- Transmits swashplate tilt to the pitch of a helicopter rotor, and drags the swashplate's outer ring round with the rotor.
- Lower end (datum): a spherical bearing, race 9 mm outside and 3 mm wide, at radius 38 mm from the rotor axis.
- Upper end: a plain hinge on a bronze bush, 5 mm outside, 4.1 mm long under its flange. Its centre is 25 mm higher, at radius 34 mm, and its axis is parallel to the blades.
- Working force 29 N, reversing once a turn at 3,200 rpm.
- The lower end rises and falls by 4 mm for each of two tilt directions.
- Exposed to rain.
- Yearly need: 150.

The two centres are √(25² + 4²) = 25.3 mm apart, which sets the length. Because the upper end is a hinge and not a second ball, the link can't swing sideways, and so it can pull the ring round without a separate driver.

The force is small: at the thinner eye, 29 N over two walls of 1.5 × 4 mm is 2.4 MPa. The bores therefore set the size. I mill the link from 4 mm thick 7075, light because it whirls at nearly 40 mm radius.

The hinge eye is reamed to 5 mm with a 2 mm wall. The other is 9.03 mm, for bonding the race in, with a 1.5 mm wall. A 6 mm bar joins them, with 5 mm fillets at the eyes, since the load reverses 53 times a second. Tumbling takes off sharp edges before anodising.

The part in build123d (millimetres):

```python
"""Pitch link. Hinged on the rotor, it also drags the swashplate's outer ring round.

Drawn lying flat: the origin is the centre of the upper, hinged eye, and x points to the lower eye, the brief's datum.
"""

import math
from build123d import *

Z_DRUM = 754
ROTOR_OFFSET = 62
BOND = 0.03
Z_SWASH = 667
LINK_T = 4
LINK_YOKE_Y = 34
LINK_SWASH_Y = 38
LINK_BUSH_D = 5
LINK_RACE_D = 9
HIGH = (Align.CENTER, Align.CENTER, Align.MAX)
LINK_RISE = Z_DRUM - ROTOR_OFFSET - Z_SWASH
LINK_L = math.hypot(LINK_RISE, LINK_SWASH_Y - LINK_YOKE_Y)


def holes(places, d, depth, above=0):
    with Locations(*[place * Pos(0, 0, above) for place in places]):
        Cylinder(d / 2, depth + above, align=HIGH, mode=Mode.SUBTRACT)


def link_plan():
    with BuildSketch() as plan:
        Circle(LINK_BUSH_D / 2 + 2)
        with Locations((LINK_L, 0)):
            Circle(LINK_RACE_D / 2 + 1.5)
        with Locations((LINK_L / 2, 0)):
            Rectangle(LINK_L, 6)
        fillet([v for v in plan.vertices() if abs(abs(v.Y) - 3) < 0.01], 5)
    return plan.sketch


with BuildPart() as link:
    extrude(link_plan(), LINK_T / 2, both=True)
    holes([Pos(0, 0, LINK_T / 2)], LINK_BUSH_D, LINK_T)
    holes([Pos(LINK_L, 0, LINK_T / 2)], LINK_RACE_D + BOND, LINK_T)

result = link.part
```
